Join a door motor to the shaft above it in a delivery robot. Both shafts are 8 mm, upright and in line. The motor's runs in its gearbox. The upper one has only a plain bush, 161 mm above the motor's face, and a link pulls on it sideways just below that. So the joint must also hold its lower end in line, against a side load of up to 60 N.

Heights are from the motor's mounting face. The motor shaft ends at 20 mm, and its top 15 mm has a flat 3 mm from the axis. The upper shaft begins at 21 mm and has a 3 mm cross hole at 28 mm. Screw heads and a bracket fill the lowest 4 mm round the motor shaft.

The joint carries 2.8 N m in both directions, many times a day, and must not work loose. The motor has to come off for repair without disturbing the upper shaft. It will see damp air but no splashes. Two per robot, 600 a year.

The upper shaft has no bearing at its lower end, where a flexible coupling would let it swing, so the joint is a rigid sleeve. It is turned from 16 mm stainless 303, which machines freely and needs no plating in the bore.

The sleeve is 28 mm long and starts 7 mm above the motor's face, clear of the screw heads. It holds 13 mm of the motor shaft and 14 mm of the upper one in a single reamed 8 mm bore.

The two ends are fastened differently. At the top, a 3 mm cross hole takes a spring pin through the upper shaft, a joint meant to stay. Each of the pin's two sections carries 2,800 / 8 = 350 N. At the bottom, 7 mm up, an M4 set screw bears on the motor shaft's flat. Loosen it and the motor drops away. It goes in with thread locker, and its hold under reversing torque, with the side load on, is to be tested.

The 4 mm wall gives that screw more than five turns. Both outer edges are chamfered 0.5 mm.

The part in OpenSCAD (millimetres):

```openscad
// Shaft coupling. z runs up from its lower end, which stands 7 mm above the motor's face.

$fn = 96;

SHAFT_D = 8;
CROSS_PIN = 3;
COUPLING_D = 16;
COUPLING_L = 28;
COUPLING_HOLE = 7;
CHAMFER = 0.5;
OUTWARD = [90, 0, 90];  // turns z onto the x axis, with y up
FORWARD = [90, 0, 0];  // turns z to the front, with y up
eps = 0.01;

// A hole's cutter, down the z axis; without depth, 8 mm to each side of the origin.
module bore(d, depth = 0) {
    if (depth > 0)
        translate([0, 0, -depth]) cylinder(d = d, h = depth + eps);
    else
        cylinder(d = d, h = 16 + 2 * eps, center = true);
}

// A cylinder with both of its rims chamfered.
module chamfered_cylinder(d, h, c) {
    r = d / 2;
    rotate_extrude()
        polygon([[0, 0], [r - c, 0], [r, c], [r, h - c], [r - c, h], [0, h]]);
}

module coupling() {
    difference() {
        chamfered_cylinder(COUPLING_D, COUPLING_L, CHAMFER);
        translate([0, 0, COUPLING_L]) bore(SHAFT_D, COUPLING_L + eps);
        translate([COUPLING_D / 2, 0, COUPLING_HOLE]) rotate(OUTWARD) bore(4, COUPLING_D / 2);
        translate([0, 0, COUPLING_L - COUPLING_HOLE]) rotate(FORWARD) bore(CROSS_PIN);
    }
}

coupling();
```
